- Needed: 400,000 a year, two for each toy robot's head, in black.
- It trims the side of the head and hides the place where the seam between front and back halves passes.
- From the head's centre (x sideways, y rear, z up), the surface is a spheroid of radius 18.7 mm and half height 15.6 mm.
- On the x axis stands a blue boss, 4.4 mm across, which ends flat at x 19.2 mm. It should stay visible as the ear's centre.
- The seam lies in the plane y 0 and runs through the boss.
- Room: 13 mm across and out to x 21 mm.
- Children handle it, so no edge may be sharp.

The blue boss has to show, so the ear is a ring round it. Black ABS, injection-moulded, suits a small trim piece that is cemented to an ABS head, and the ring bridges both halves at the seam.

The bore is 4.6 mm at the front face and narrows by 2° to 4.53 mm at the head, which leaves at least 0.07 mm all round the boss. The front face stands at x 19.5 mm, so the boss lies 0.3 mm deep, and a 0.3 mm bevel leads down to it.

The back is hollowed to the head's spheroid with 0.03 mm for cement. Measured from the plane of the front face, the ring is therefore 0.9 mm deep at the bore and 1.6 to 1.9 mm at the rim. The bevel leaves 0.6 mm of wall at the bore, its thinnest place, and the front edge's radius leaves 0.8 to 1.2 mm at the rim. The outside is 10.7 mm across in front and widens by 2° toward the head, which lets it leave the mould. An 0.8 mm radius softens the front edge.

The spheroid is symmetrical, so one shape fits both sides. It seats only with the deepest parts of its rim above and below, and neither the round bore nor the boss sets that turn. A quarter turn off, it rocks and gapes by 0.7 mm, so it must be turned until it seats before the cement grips.

The model, in CadQuery:

```python
"""Ear."""

import math
import cadquery as cq

HEAD_R = 18.7
HEAD_H = 15.6
EAR_D, EAR_PEG, EAR_X, EAR_DISH = 11, 4.4, 19.5, 0.3


def skull(inset=0.0):
    """The head's spheroid, or the one that lies inset inside it."""
    r, h = HEAD_R - inset, HEAD_H - inset
    return (
        cq.Workplane("YZ")
        .moveTo(0, -h)
        .ellipseArc(r, h, -90, 0)
        .ellipseArc(r, h, 0, 90)
        .close()
        .revolve(360, (0, 0), (0, 1))
    )


outer_r = EAR_D / 2 - 0.15
inner_r = EAR_PEG / 2 + 0.1
flare = 3 * math.tan(math.radians(2))

ear = (
    cq.Workplane("XY")
    .polyline(
        [
            (EAR_X, inner_r),
            (EAR_X, outer_r),
            (EAR_X - 3, outer_r + flare),
            (EAR_X - 3, inner_r - flare),
        ]
    )
    .close()
    .revolve(360, (0, 0), (1, 0))
)
ear = ear.faces(">X").edges(cq.selectors.RadiusNthSelector(-1)).fillet(0.8)
ear = ear.faces(">X").edges(cq.selectors.RadiusNthSelector(0)).chamfer(EAR_DISH)
ear = ear.cut(skull(-0.03))

result = ear
```
